The moving end of a small cable chain has to be held out behind a plasma table's carriage. The arm is fixed to the side of an upright, painted 8 mm plate by two M5 threads in a level row, 20 mm apart. The chain's end bracket lies flat, 20 mm above that row. Its two M5 holes are 18 mm out from the plate's face, 161 and 181 mm behind the rear thread, and the bracket is 40 mm wide. Chain and leads pull with about 20 N in any direction. One fixing screw also clamps the terminal of an earth wire, so the contact must stay good among dust and spatter. Quantity: 40 a year.

The chain hangs about 170 mm behind the last screw, so stiffness matters more than strength. A flat 3 mm strip, 33 mm wide, would dip about 2 mm under 20 N and shake with every reversal. Bent into an angle, the same sheet dips about 0.04 mm, over half of it from twist, as the chain's screws lie 18 mm out from the plate.

So the arm is a 3 mm mild steel angle, laser cut and bent once, 220 mm long. The upright leg is 30 mm high, which reaches below the screw row. The level leg is 33 mm wide and takes the chain's two screws, with room for nuts underneath. All four holes are 5.5 mm.

It ends level with the far edge of the chain bracket. I have it zinc plated instead of painted, because the earth terminal needs bare metal that does not rust. The plate must be masked before painting where the arm lies on it, or the carriage is earthed through the screws' threads alone.

The model, in CadQuery:

```python
"""Signal chain arm.

x runs out from the plate's face, y to the back and z up. The rear thread is at y = 112; z = 0 is the underside of the chain's bracket.
"""

import math
import cadquery as cq

SIDES = (-1, 1)  # near and far, or front and back
CLEAR = {5: 5.5}

# Heights here are from the underside of the beam
BEAM_H = 60
GUIDE_TOP = 30
TRUCK_T = 10
BASE_TOP = BEAM_H + GUIDE_TOP + TRUCK_T
CARRIAGE_X = -712
BASE_W = 160
UPRIGHT_Y = -753
GUSSET_T = 8

CHAIN_PITCH = 42
CHAIN_WIDTH = 40
CHAIN_HEIGHT = 26
CHAIN_LINKS = 28
CHAIN_LOWER = 20.3
CHAIN_BEND = 25.8
CHAIN_RUN = 180  # the upper run's heading
TONGUE_HOLE = 36
BEAM_TRAY_T = 2
CHAIN_Y = -470
SIGNAL_CHAIN_AT = (-22, CHAIN_Y, BEAM_TRAY_T + CHAIN_HEIGHT / 2)  # the pivot at the fixed end

ARM_W = 33
ARM_H = 30
ARM_T = 3
ARM_RADIUS = 3  # inner bend radius
SIGNAL_ARM_SCREWS = ((92, 69), (112, 69))


def headings():
    """The way of each link from the fixed end: a lower run, the bend and an upper run."""
    return [min(max((k + 1 - CHAIN_LOWER) * CHAIN_BEND, 0), CHAIN_RUN) for k in range(CHAIN_LINKS)]


def pivots():
    """The chain's pivots from its fixed end, along and up."""
    points = [(0, 0)]
    for heading in map(math.radians, headings()):
        points.append((points[-1][0] + CHAIN_PITCH * math.cos(heading), points[-1][1] + CHAIN_PITCH * math.sin(heading)))
    return points


def folded(start, end):
    """Bent sheet of that section, from start to end along y."""
    bend = ARM_RADIUS + ARM_T  # outer bend radius
    return (
        cq.Workplane("XZ", origin=(0, start, 0))
        .moveTo(0, -ARM_H)
        .lineTo(0, -bend)
        .tangentArcPoint((bend, 0), relative=False)
        .lineTo(ARM_W, 0)
        .lineTo(ARM_W, -ARM_T)
        .lineTo(bend, -ARM_T)
        .tangentArcPoint((ARM_T, -bend), relative=False)
        .lineTo(ARM_T, -ARM_H)
        .close()
        .extrude(start - end)
    )


# The chain runs towards -x from its fixed end; its moving end sits on the arm
along, up = pivots()[-1]
ARM_X = CARRIAGE_X - BASE_W / 2 + GUSSET_T
ARM_Z = SIGNAL_CHAIN_AT[2] + up - CHAIN_HEIGHT / 2
bracket_x = SIGNAL_CHAIN_AT[0] - along + TONGUE_HOLE - ARM_X
bracket_y = CHAIN_Y - UPRIGHT_Y

plate_holes = (
    cq.Workplane("YZ")
    .pushPoints([(y, BASE_TOP + z - ARM_Z) for y, z in SIGNAL_ARM_SCREWS])
    .circle(CLEAR[5] / 2)
    .extrude(ARM_T)
)
bracket_holes = (
    cq.Workplane("XY")
    .pushPoints([(bracket_x, bracket_y + s * CHAIN_WIDTH / 4) for s in SIDES])
    .circle(CLEAR[5] / 2)
    .extrude(-ARM_T)
)

arm = (
    folded(SIGNAL_ARM_SCREWS[0][0] - 9, bracket_y + CHAIN_WIDTH / 2)
    .cut(plate_holes)
    .cut(bracket_holes)
)

result = arm
```
